- Turns the steered wheel of a driverless pallet truck through a ring gear.
- Ring gear: module 3, 85 teeth, 20° pressure angle, 25 mm wide, teeth thinned by 0.12 mm; centre distance 153 mm. Heights count from its underside.
- Gearmotor shaft from above: 19.98 mm, with a 25 mm shoulder at +26 and its end at −1.5. The 6 × 6 key is 23 mm long and stands 2.5 mm above the shaft.
- A disc, 30 across and 4 thick, with an M6 screw in the shaft's end, clamps the part against the shoulder.
- Torque 22 N m in service and 60 N m peak, both ways, at up to 75 rpm. The wheel is often turned at standstill under full load.
- Greased, indoors. 100 a year.

A centre distance of 153 mm at module 3 leaves 17 teeth, which is about the fewest that hob without undercut.

The wheel steers 95° either way, which takes 2.6 turns of the pinion. From lock to lock each pinion tooth meets the ring two or three times, and a ring tooth meets the pinion once at most, so this is the gear to harden. I take 42CrMo4: turned, broached, hobbed and induction hardened. The 20 mm bore is ground last, because hardening moves it.

The width is 28 mm. That covers the ring's 25 with 2 mm over below and 1 above, and stands 0.5 mm past the shaft's end, so the disc clamps the gear and not the shaft.

At 60 N m the teeth carry 2.35 kN, about 105 MPa at the root with a form factor of 0.3. The key's flank sees 6 kN on 23 × 2.5 mm, or 104 MPa. Over the keyway some 8.6 mm of steel remain to the tooth root.

CAD program (CadQuery, mm):

```python
"""Steering pinion. z = 0 is its underside, 2 mm below the ring gear's."""

from math import acos, cos, degrees, hypot, radians, sin, tan
import cadquery as cq

MODULE = 3
PINION_TEETH = 17
BACKLASH = 0.12
ROOT_RADIUS = 0.4 * MODULE
PINION_W, PINION_BORE, KEY_W, KEY_TO = 28, 20, 6, 12.8  # key 6 x 6, DIN 6885


def polar(radius, angle):
    return (radius * cos(radians(angle)), radius * sin(radians(angle)))


def gear(teeth, width):
    """Involute teeth, 20 degrees, with one tooth on +x."""
    pitch_r, involute = MODULE * teeth / 2, lambda a: degrees(tan(a) - a)
    base_r, root_r, tip_r = pitch_r * cos(radians(20)), pitch_r - 1.25 * MODULE, pitch_r + MODULE
    half = lambda r: 90 / teeth - degrees(BACKLASH / 2 / pitch_r) + involute(radians(20)) - involute(acos(min(base_r / r, 1)))
    radii = [base_r + (tip_r - base_r) * (k / 4) ** 1.4 for k in range(5)]
    outline = cq.Workplane("XY").moveTo(*polar(root_r, -half(root_r)))
    for turn in (k * 360 / teeth for k in range(teeth)):
        outline = (
            outline.lineTo(*polar(base_r, turn - half(base_r)))
            .spline([polar(r, turn - half(r)) for r in radii[1:]], includeCurrent=True)
            .threePointArc(polar(tip_r, turn), polar(tip_r, turn + half(tip_r)))
            .spline([polar(r, turn + half(r)) for r in radii[-2::-1]], includeCurrent=True)
            .lineTo(*polar(root_r, turn + half(root_r)))
            .threePointArc(polar(root_r, turn + 180 / teeth), polar(root_r, turn + 360 / teeth - half(root_r)))
        )
    return (
        outline.close()
        .extrude(width)
        .edges("|Z")
        .filter(lambda e: hypot(e.Center().x, e.Center().y) < root_r + 0.01)
        .fillet(ROOT_RADIUS)
    )


result = (
    gear(PINION_TEETH, PINION_W)
    .cut(cq.Workplane("XY").circle(PINION_BORE / 2).extrude(PINION_W))
    .cut(cq.Workplane("XY").box(KEY_TO, KEY_W, PINION_W, centered=(False, True, False)))
)
```
